This screw draws the two elbows of a scissor car jack together, from 509 mm apart to 275 mm, with a pull of up to 27 kN. A hand crank of 200 mm throw turns it with 250 N at most, and it must not run back when released. At the far elbow it works in a nut that reaches 14 mm outward and 10.5 mm inward of the elbow's axis. At the near one it turns in a pivot 18 mm thick with a 17.5 mm hole, and pushes on it through a 4 mm ring and a thrust bearing of 17 mm bore and 12 mm height; ring and bearing slide on from the far end. An eye with a 20 mm flat is welded to the crank end. Two 5 mm spring pins go across it, one to stop the nut at full lift and one just inside the pivot. 100,000 a year.

The bearing has to pass over the thread, so 16 mm is the largest sensible thread under a 17 mm bore. With a 3 mm lead the lead angle is 3.8 degrees against a friction angle near 7, and the screw holds itself. At 27 kN it needs 27 x 7.25 x tan 10.9° = 38 N m, about 190 N on the crank.

I roll the thread on drawn 23MnB4 bar of 14.3 mm, close to the pitch diameter, so that the metal displaced from the grooves fills the crests. The bar is not quenched and stays straight. The 17 mm neck and 28 mm shoulder are upset from the same bar, so the full pull goes through solid metal and not through the weld. All 27 kN pass the corner between neck and shoulder, and if it were sharp a crack could start in it. So it has a radius of 0.4 mm, which clears the 0.6 mm rounding of the bearing's bore.

The screw is 554 mm long and ends flush with the nut when folded; 257 mm of it is threaded. Its weakest section is at a pin hole, 27,000 / 90.6 = 298 MPa in tension, or about 340 with torsion.

The model, in CadQuery:

```python
"""Lead screw, along z: the origin is on the near elbow's axis, the crank end toward +z."""

import cadquery as cq
from math import ceil, cos, radians, tan

ARM_L = 235
FOLDED = 4  # angle of the arms
RAISED = 60  # lifts the saddle by 374
PIN_X = 20  # half the distance between the two arms' pivots, at the jack's foot and at its saddle
ELBOW_X = PIN_X + ARM_L * cos(radians(FOLDED))
NUT_TRAVEL = 2 * ARM_L * (cos(radians(FOLDED)) - cos(radians(RAISED)))
BARREL_D = 28
SEAT_X = 9
STOP_X = 10.5
BEARING_BORE = 17
BEARING_H = 12
RING_H = 4
BEARING_Z = SEAT_X + RING_H
STOP_PIN_D = 5
END_PLAY = 0.5
THREAD_D, LEAD, FLANK_ANGLE, GROOVE_W = 16, 3, 15, 1.02
CORE_D = 12.5
SHANK_D, TIP_CHAMFER, RUN_OUT = 14.3, 1.5, 1  # the shank is the drawn 9/16 inch bar on which the thread is rolled, at its pitch diameter
NECK_D, NECK_Z, NECK_CHAMFER, NECK_R = BEARING_BORE, -3.5, 0.8, 0.4  # carries the bearing and runs in the pivot
SHOULDER_D, SHOULDER_L, SHOULDER_R = 28, 6, 2
SHOULDER_Z = BEARING_Z + BEARING_H
SHOULDER_TOP = SHOULDER_Z + SHOULDER_L
TIP_Z = -2 * ELBOW_X - BARREL_D / 2
STOP_PIN_Z = (-2 * ELBOW_X + NUT_TRAVEL + STOP_X + STOP_PIN_D / 2, -SEAT_X - END_PLAY - STOP_PIN_D / 2)
THREAD_END = STOP_PIN_Z[0] - STOP_PIN_D / 2 - RUN_OUT


def thread_groove():
    """One turn of the trapezoidal groove about z, from z = 0 on the +x side."""
    root, rim = CORE_D / 2, THREAD_D / 2 + 0.2
    mouth = GROOVE_W + 2 * (rim - root) * tan(radians(FLANK_ANGLE))
    return (
        cq.Workplane("XZ")
        .polyline([(root, -GROOVE_W / 2), (rim, -mouth / 2), (rim, mouth / 2), (root, GROOVE_W / 2)])
        .close()
        .sweep(cq.Wire.makeHelix(LEAD, LEAD, root), isFrenet=True)
    )


r, shank, neck, rim = THREAD_D / 2, SHANK_D / 2, NECK_D / 2, SHOULDER_D / 2

groove = thread_groove().val()
grooves = (
    cq.Workplane("XY")
    .pushPoints([(0, 0, TIP_Z + i * LEAD) for i in range(-1, ceil((THREAD_END - TIP_Z) / LEAD) + 1)])
    .eachpoint(lambda loc: groove.moved(loc))
)
thread = (
    cq.Workplane("XZ")
    .polyline([(0, TIP_Z), (r - TIP_CHAMFER, TIP_Z), (r, TIP_Z + TIP_CHAMFER), (r, THREAD_END), (0, THREAD_END)])
    .close()
    .revolve(360, (0, 0, 0), (0, 1, 0))
    .cut(grooves)
)

profile = (
    cq.Sketch()
    .polygon([
        (0, THREAD_END), (shank, THREAD_END), (shank, NECK_Z), (neck - NECK_CHAMFER, NECK_Z), (neck, NECK_Z + NECK_CHAMFER), (neck, SHOULDER_Z),
        (rim, SHOULDER_Z), (rim, SHOULDER_TOP), (0, SHOULDER_TOP), (0, THREAD_END),
    ])
    .vertices(">>X[-2] and >>Y[-2]")  # the corner between neck and shoulder
    .fillet(NECK_R)
    .reset()
    .vertices(">X and >Y")
    .fillet(SHOULDER_R)
    .reset()
)
body = cq.Workplane("XZ").placeSketch(profile).revolve(360, (0, 0, 0), (0, 1, 0))

stop_pins = (
    cq.Workplane("XZ")
    .pushPoints([(0, z) for z in STOP_PIN_Z])
    .circle(STOP_PIN_D / 2)
    .extrude(THREAD_D / 2, both=True)
)

result = thread.union(body).cut(stop_pins)
```
